- Open bin on a rover's front deck. A scoop drops stones into it from above.
- Contents: five stones of 20 to 80 mm, up to 150 g each (7.5 N in all), with loose sand that must drain away.
- Datum: centre of the bin's place on the deck.
- Deck below: an opening of 108 (across) x 74, and M4 threads, 5 mm deep, at ±63, ±36.
- Free room on the deck: 172 across x 112. To the right, 86 from the datum, the arm's cables pass 10 mm above the deck.
- Stones must stay in while the rover drives on slopes of 20 degrees.
- One a year.

A 150 g stone of ordinary rock is about 47 mm across if it is round. Inside measures of 151 x 97 mm give six such places, one more than needed. Walls of 55 mm stand higher than such a stone, so it can't roll out on a slope. Five stones 80 mm long would pile up higher, which is to be tested.

The bin is a single blank of 1.5 mm 5052 sheet, cut by laser with its four walls bent up. The corners stay open by a narrow slit, which saves welding and lets sand out.

Holes of 8 mm drain the floor and the two long walls and still hold back a 20 mm stone. The 28 floor holes all lie over the deck's opening, so the sand falls to the ground. Four 4.5 mm holes near the corners take the screws.

CAD program (CadQuery, mm):

```python
"""Sample bin."""

import cadquery as cq

SHEET = 1.5
BEND_R = 1.5
CLEAR = {3: 3.4, 4: 4.5, 5: 5.5, 6: 6.6}
BIN_W = 154
BIN_L = 100
BIN_H = 55
BIN_SCREWS = [(x, y) for x in (-63, 63) for y in (-36, 36)]
UP = (True, True, False)


def channel(width, span):
    """A floor with a bent-up flange at either end of its width, running along Y."""
    inside = (
        cq.Workplane("XY", origin=(0, 0, SHEET))
        .box(width - 2 * SHEET, span, BIN_H, centered=UP)
        .edges("|Y and <Z")
        .fillet(BEND_R)
    )
    return (
        cq.Workplane("XY")
        .box(width, span, BIN_H, centered=UP)
        .edges("|Y and <Z")
        .fillet(BEND_R + SHEET)
        .cut(inside)
    )


x, y = BIN_W / 2 - BEND_R - SHEET, BIN_L / 2 - BEND_R - SHEET
tub = channel(BIN_W, 2 * y - 2).union(
    channel(BIN_L, 2 * x - 2).rotate((0, 0, 0), (0, 0, 1), 90)
)

screws = cq.Workplane("XY").pushPoints(BIN_SCREWS).circle(CLEAR[4] / 2).extrude(SHEET)
floor_holes = cq.Workplane("XY").rarray(16, 16, 7, 4).circle(8 / 2).extrude(SHEET)
wall_holes = (
    cq.Workplane("XZ")
    .pushPoints([(16 * i, z) for i in range(-4, 5) for z in (20, 38)])
    .circle(8 / 2)
    .extrude(BIN_L / 2, both=True)
)

result = tub.cut(screws).cut(floor_holes).cut(wall_holes)
```
